Two 6 mm steel plates form one jaw of a beam clamp. Beyond the hook's throat they need a tie that holds them parallel.

- Set a gap of 62 mm between the plates' inner faces.
- Pass through a 10 mm hole in each plate. The hole's centre is 11.5 mm from the plate's rounded edge, and nothing may overhang that edge.
- Hold the plates both ways, against spreading and against closing.
- Never come loose or be undone on site.
- The jaw is painted after this part is fitted, and is used outdoors.
- The main load runs through the plates, not along this part.
- 3,000 a year, at low cost.

The tie has to stop the plates from closing as well as from spreading, so it is a shouldered rivet. A 16 mm body, 62 mm long with square ends, sets the gap. A 10 mm tail passes through each plate and is headed cold on the outside.

Mild steel S235 turns easily and takes the heading without cracking. Its strength is enough, as the main load doesn't pass through it. The heading force runs into the shoulders, so the gap stays at 62 mm.

Each head is a dome 18 mm across and 5 mm high. It covers the 10 mm hole by 4 mm all round and stays 2.5 mm inside the plate's edge. There is no thread to shake loose or undo.

CAD program (CadQuery, mm):

```python
"""Long stay."""

import math

import cadquery as cq

PLATE_T = 6  # hot-rolled strip to EN 10051, within 0.3
STAY_HOLE = 10
DEPTH = 74
OUTER_GAP = DEPTH - 2 * PLATE_T
STAY_D = 16
STAY_HEAD_D, STAY_HEAD_H = 18, 5


def dome(d, h):
    """A round rivet head that stands on z = 0."""
    r = (d * d / 4 + h * h) / (2 * h)
    a = math.asin(d / 2 / r) / 2
    return (
        cq.Workplane("XZ")
        .moveTo(0, h)
        .threePointArc((r * math.sin(a), h - r + r * math.cos(a)), (d / 2, 0))
        .lineTo(0, 0)
        .close()
        .revolve(360, (0, 0), (0, 1))
    )


gap = OUTER_GAP

head = dome(STAY_HEAD_D, STAY_HEAD_H).translate((0, 0, gap / 2 + PLATE_T))

stay = (
    cq.Workplane("XY")
    .cylinder(gap, STAY_D / 2)
    .cylinder(gap + 2 * PLATE_T, STAY_HOLE / 2)
    .union(head)
    .union(head.mirror("XY"))
)

result = stay
```
